In a motor's holding brake, six springs of 28 N push this moving plate onto a friction disc, and a coil pulls it back by 0.2 mm. The magnet behind it has an inner pole from 13 to 25 mm across and an outer one from 36.5 to 47.9 mm, with the springs on a 42 mm circle; the disc's lining in front runs from 29 to 36 mm. Three fixed posts, 5 mm across and at 120° on the same 42 mm circle, must guide the plate and take its 1.1 N m share of the torque. An 11.7 mm shaft turns through the middle, and a strip that shields cables lies 19.5 mm above the axis, midway between two posts. We build 1,500 brakes a year.

The plate closes the magnet's circuit, so it is soft mild steel, laser cut and then ground on both faces: its thickness is part of the air gap. At 3.8 mm, the section that the flux crosses at the inner pole's edge is π x 25 x 3.8 = 298 mm², against 358 mm² of pole face.

It is 48 mm across, to cover the outer pole and the springs. The 13.5 mm bore clears the shaft by 0.9 mm and keeps nearly all of the inner pole covered.

Three slots, open at the rim and 5.3 mm wide, slide on the posts. Each carries 1.1 / (3 x 0.021) = 17 N. They end 18.35 mm from the axis, just outside the lining's 18 mm, so the friction face stays whole. A flat 19 mm above the axis leaves 0.5 mm under the cable strip.

CAD program (build123d, mm):

```python
"""Brake armature."""

from build123d import *

BRAKE_D = 48
BRAKE_FLAT = 19.5
BRAKE_R = 21
BRAKE_ANGLES = (30, 150, 270)
ARMATURE_T = 3.8
ARMATURE_BORE = 13.5
ARMATURE_FLAT = 19
SPACER_D = 5
GUIDE_PLAY = 0.3


def brake_outline(outside, flat=BRAKE_FLAT):
    """A disc with a flat on top, over which the leads pass."""
    with BuildSketch() as outline:
        Circle(outside / 2)
        with Locations((0, flat)):
            Rectangle(outside, outside, align=(Align.CENTER, Align.MIN), mode=Mode.SUBTRACT)
    return outline.sketch


def armature_face():
    """Three open slots slide on the spacers and take the braking torque."""
    with BuildSketch() as face:
        add(brake_outline(BRAKE_D, ARMATURE_FLAT))
        Circle(ARMATURE_BORE / 2, mode=Mode.SUBTRACT)
        with Locations(*[Rot(0, 0, a) * Pos(BRAKE_R + SPACER_D / 2, 0) for a in BRAKE_ANGLES]):
            SlotCenterToCenter(SPACER_D, SPACER_D + GUIDE_PLAY, mode=Mode.SUBTRACT)
    return face.sketch


with BuildPart() as armature:
    extrude(armature_face(), ARMATURE_T)

result = armature.part
```
